- Hopper for 150 table tennis balls of 40 mm and 2.7 g; open on top, and turned by hand to aim the machine.
- Datum: upright axis and underside; x points to the outlet.
- Below: a wooden ring, 176 mm across. Inside, a wooden plate of 206 mm lies on the floor and is screwed to the ring by four 3.5 mm screws, 58 mm from the axis, at 55, 135, 225 and 305 degrees from x towards y.
- A 37 mm gearmotor hangs through the centre. A feed disc takes up the lowest 32 mm.
- Outlet pipe: 58 mm outside, axis level along x, 30 mm up. Its flat foot, 28 mm below the axis, rests on the floor; two M3 screws go down through it at x = 72 and 82 mm.
- A tilting bridge outside comes back to x = 121 mm at a height of 86 mm.
- Room: 320 mm across and 320 mm high.
- Loads: 4 N of balls; 6 N from each of two hands at the rim.
- 500 a year.

The balls need 150 x 33.5 cm³ / 0.55 = 9.1 litres above the feed disc. A bucket 254 mm high, with an outside radius of 111 mm at the foot and 129 at the top, has about 9.8. At the bridge's height its wall stands at 117 mm, so some 4 mm stay free.

A thin, tapered, open shell suits moulding in polypropylene. For 500 a year I use a plain household shape from a running tool, and cut the openings afterwards. The wall is 2 mm: the balls are light, and the floor is clamped between plate and ring, so the pipe's load doesn't pass through the shell. A turned-down rim, 14 mm deep, stiffens the mouth, and four wider grips on it give the hands a hold for aiming.

The outlet is a 58.4 mm circle, cut off flat at floor level. The flat matches the pipe's foot and keeps the pipe from turning. The floor gets a 40 mm hole for the motor and six screw holes.

The model, in CadQuery:

```python
"""Bucket."""

from math import cos, degrees, radians, sin, tan
import cadquery as cq

CLEAR = {2.5: 2.9, 3: 3.4, 4: 4.5}  # ISO 273 medium
ST35_CLEAR = 3.8
DRAFT = 1  # degrees; the rim's skirt leans by twice as much
ROOT_R = 0.6  # in the inside corners of mouldings
LEG_TOP = 73
SHELF_T = 9
WALL = 2
TUB_Z = LEG_TOP + SHELF_T
TUB_H = 205
LID_Z = TUB_Z + TUB_H + WALL
FIELD_DEEP = 4
FIELD_Z = LID_Z - FIELD_DEEP
THRUST_T = 1
RING_Z = FIELD_Z + THRUST_T
RING_T = 12
BUCKET_Z, BUCKET_H, BUCKET_FOOT_R, BUCKET_TOP_R, BUCKET_HEEL = RING_Z + RING_T, 254, 111, 129, 7
BUCKET_SLOPE = (BUCKET_TOP_R - BUCKET_FOOT_R) / BUCKET_H
RIM_R, RIM_H, RIM_EDGE, GRIP_R, GRIP_ARC, GRIP_AT = 137, 14, 1.5, 140, 45, 10
BARREL_Z = BUCKET_Z + 30
BUCKET_HOLE, OUTLET_PLAY, OUTLET_FROM = 40, 0.2, 100
FLOOR_Z = BUCKET_Z + WALL
FLOOR_SCREWS = [(58 * cos(radians(a)), 58 * sin(radians(a))) for a in (55, 135, 225, 305)]
PIPE_D = 58
PIPE_FOOT = FLOOR_Z - BARREL_Z
WINDOW_R = 6.5
PIPE_SCREWS_X = (72, 82)


def polar(r, angle):
    return r * cos(radians(angle)), r * sin(radians(angle))


def rim_outline(z, inset):
    """The bucket's rim with its four grips."""
    half, ramp = GRIP_ARC / 2 - degrees(inset / GRIP_R) / 2, 1.5
    grip_r, land_r = GRIP_R - inset, RIM_R - inset
    outline = cq.Workplane("XY", origin=(0, 0, z)).moveTo(*polar(grip_r, GRIP_AT - half))
    for k in range(4):
        mid = GRIP_AT + 90 * k
        outline = (
            outline.threePointArc(polar(grip_r, mid), polar(grip_r, mid + half))
            .lineTo(*polar(land_r, mid + half + ramp))
            .threePointArc(polar(land_r, mid + 45), polar(land_r, mid + 90 - half - ramp))
        )
        if k < 3:
            outline = outline.lineTo(*polar(grip_r, mid + 90 - half))
    return outline.close().val()


def rim_loft(foot, top):
    """The ruled solid between two outlines of the rim."""
    return cq.Workplane(obj=cq.Solid.makeLoft([foot, top], True))


def bucket_moulding():
    """The plain houseware bucket, before it is drilled."""
    lean = RIM_H * tan(radians(2 * DRAFT))
    foot = BUCKET_H - RIM_H
    rim = (
        rim_loft(rim_outline(foot, 0), rim_outline(BUCKET_H, lean))
        .faces(">Z").edges().chamfer(RIM_EDGE / 2)
        .cut(rim_loft(rim_outline(foot, WALL), rim_outline(BUCKET_H - WALL, WALL + lean)))
    )
    outside = (
        cq.Workplane("XZ")
        .polyline([(0, 0), (BUCKET_FOOT_R, 0), (BUCKET_TOP_R, BUCKET_H), (0, BUCKET_H)])
        .close()
        .revolve()
        .faces("<Z").edges().fillet(BUCKET_HEEL)
    )
    inside = (
        cq.Workplane("XZ")
        .polyline([
            (0, WALL),
            (BUCKET_FOOT_R + WALL * BUCKET_SLOPE - WALL, WALL),
            (BUCKET_TOP_R + BUCKET_SLOPE - WALL, BUCKET_H + 1),
            (0, BUCKET_H + 1),
        ])
        .close()
        .revolve()
        .faces("<Z").edges().fillet(BUCKET_HEEL - WALL)
    )
    return (
        rim.union(outside)
        .edges().filter(lambda e: abs(e.Center().z - (BUCKET_H - WALL)) < 1e-3)
        .fillet(ROOT_R)
        .cut(inside)
    )


def outlet_outline():
    """The hole for the outlet pipe, about the pipe's axis: its flat clocks the pipe."""
    return (
        cq.Sketch()
        .circle(PIPE_D / 2 + OUTLET_PLAY)
        .push([(0, PIPE_FOOT - PIPE_D / 2)])
        .rect(PIPE_D, PIPE_D, mode="s")
        .reset()
        .vertices("<Y")
        .fillet(WINDOW_R)
        .reset()
    )


outlet = (
    cq.Workplane("YZ", origin=(OUTLET_FROM, 0, BARREL_Z - BUCKET_Z))
    .placeSketch(outlet_outline())
    .extrude(PIPE_D / 2)
)

result = (
    bucket_moulding()
    .copyWorkplane(cq.Workplane("XY", origin=(0, 0, WALL)))
    .pushPoints([(0, 0)]).hole(BUCKET_HOLE)
    .pushPoints(FLOOR_SCREWS).hole(ST35_CLEAR)
    .pushPoints([(x, 0) for x in PIPE_SCREWS_X]).hole(CLEAR[3])
    .cut(outlet)
)
```
